Halfway along each bolt rod on a cabinet door, a guide holds the rod to a wooden strip and stands in full view among other dark fittings, in a traditional turned style. The rod is 14 mm wide and 7 mm thick with fully rounded edges, lies on the strip's face and slides 22.6 mm lengthwise. If it jams it is pushed with 417 N and must not bow away. The strip is 48 mm wide, centred on the rod, and has pilot holes for 3 × 25 mm wood screws 12.5 mm to each side of the rod's centre line, level with the guide's middle. Each cabinet has two, so 800 are needed a year.

The guide is a half-round steel casting, 70 mm long, that straddles the rod. Investment casting forms the swelling outline, the channel and both screw ears in one piece, and 800 a year pays for a wax die. Turning and milling it from bar would cut away most of the metal.

The channel is 14.8 × 7.6 mm, which leaves 0.4 mm at each side of the rod and 0.6 mm in height. Its corners are rounded to R3.9 to follow the rod. That matters at the necks, where the outside shrinks to R10.5: the corners reach 9.0 mm from the axis, so 1.5 mm of wall remains.

The ears are 8 mm wide and 12 mm high, so the screws hold 13 mm deep in the strip. They are drilled 3.2 mm and countersunk in a jig. The back is ground flat to sit tight on the wood, and the casting is lacquered black.

The model, in CadQuery:

```python
"""Middle guide."""

import cadquery as cq

EASE = 0.4
BODY_R = 14.5
GUIDE_L = 70
EAR_X, EAR_D, EAR_H = 12.5, 8, 12
ROD_W, ROD_T = 14, 7  # round-edged steel bar, as half-round isn't stocked
CHANNEL_W = ROD_W + 2 * EASE
CHANNEL_H = 7.6
BOLT_SCREW = 3, 25
CLEARANCE = {2.5: 2.9, 3: 3.2, 3.5: 3.8}


def channel(start, end):
    """The rod's way under a casting."""
    return (
        cq.Workplane("XY", origin=(0, (start + end) / 2, 0))
        .box(CHANNEL_W, end - start, 2 * CHANNEL_H)
        .edges("|Y")
        .fillet(ROD_T / 2 + EASE)
    )


def middle_guide_casting():
    """A half-round casting over the rod, with a pair of screw ears."""
    end = GUIDE_L / 2
    half = (
        cq.Workplane("XY")
        .lineTo(BODY_R, 0)
        # half of the ring between a guide's ears
        .lineTo(BODY_R, 1.5)
        .radiusArc((13.2, 3), -1.6)
        # from the swell through a neck to the flared lip at y = end
        .radiusArc((10.5, end - 11), -60)
        .radiusArc((12.5, end - 4), 10)
        .radiusArc((11, end), -2.5)
        .lineTo(0, end)
        .close()
        .revolve(180, (0, 0, 0), (0, -1, 0))
    )
    ears = (
        cq.Workplane("XY")
        .pushPoints(ear_points)
        .circle(EAR_D / 2)
        .extrude(EAR_H)
    )
    return half.mirror("XZ", union=True).union(ears).cut(channel(-GUIDE_L, GUIDE_L))


ear_points = [(-EAR_X, 0), (EAR_X, 0)]
casting = middle_guide_casting()

result = (
    casting.copyWorkplane(cq.Workplane("XY", origin=(0, 0, EAR_H)))
    .pushPoints(ear_points)
    .cskHole(CLEARANCE[BOLT_SCREW[0]], 2 * BOLT_SCREW[0], 90)
)
```
